Sliding cabinet doors of about 5 kg run between a lower and an upper track, and each corner of a door needs a small piece that guides it and, at the bottom, carries it. The door is 552.5 mm tall and the tracks' faces are 556 mm apart; each track has a slot 6.4 mm wide and 8 mm deep, and the door's frame offers a 5 mm bore in its end face, on the slot's middle line. The neighbouring door's slot is 20 mm away, nobody will oil the tracks, and 160 pieces a year are wanted.

Acetal slides dry on anodised aluminium, and at 160 a year a piece this simple is turned from rod.

It has three steps. A shank of 5.08 mm, 8 mm long, presses into the 5 mm bore. A 12 mm collar, 1 mm thick, carries the door on the track's face. A 6 mm pin, 6 mm long, runs in the slot with 0.2 mm at each side and stays 2 mm off its floor.

Each lower collar carries about 25 N on roughly 40 mm² beside the slot, or 0.6 MPa. The neighbour's collar stays 8 mm away.

The two collars take 2 mm of the 3.5 mm between door and tracks. The door can therefore rise only 1.5 mm, and 4.5 mm of the pin is still in the lower slot, so it can't be lifted out.

The model, in build123d:

```python
"""Glider."""

from build123d import *

LEAD_IN = 0.4
GLIDER_D = 6
GLIDER_COLLAR = 1
DOOR_BORE = 5


def outline(points, plane=Plane.XY):
    """A face through corners (u, v); (u, v, radius) is reached on an arc."""
    with BuildSketch(plane) as sketch:
        with BuildLine():
            for a, b in zip(points, points[1:] + points[:1]):
                if len(b) == 3:
                    RadiusArc(a[:2], b[:2], b[2])
                elif a[:2] != b:
                    Line(a[:2], b)
        make_face()
    return sketch.sketch


def half_section(points):
    """Corners (diameter, z) of a round piece."""
    return outline([(p[0] / 2, *p[1:]) for p in points], Plane.XZ)


def stepped(outside, inside, lead=LEAD_IN):
    """Half section of a turned piece from its corners (diameter, z), both lists upward, with a lead-in on every square edge
    whose sides are both longer than 2.4 leads. The thin collar's edges stay square."""
    corners, points = outside + inside[::-1], []
    for a, b, c in zip(corners[-1:] + corners, corners, corners[1:] + corners[:1]):
        before, after = Vector((b[0] - a[0]) / 2, b[1] - a[1]), Vector((c[0] - b[0]) / 2, c[1] - b[1])
        if b[0] and abs(before.dot(after)) < 1e-9 and before.cross(after).Z > 0 and min(before.length, after.length) > 2.4 * lead:
            points += [(b[0] + 2 * v.X, b[1] + v.Y) for v in (-lead * before.normalized(), lead * after.normalized())]
        else:
            points.append(b)
    return half_section(points)


def land(d, z0, z1):
    return [(d, z0), (d, z1)]


with BuildPart() as glider:
    revolve(stepped(land(DOOR_BORE + 0.08, -8, 0) + land(12, 0, GLIDER_COLLAR) + land(GLIDER_D, GLIDER_COLLAR, 7), land(0, -8, 7), 0.5), Axis.Z)

result = glider.part
```
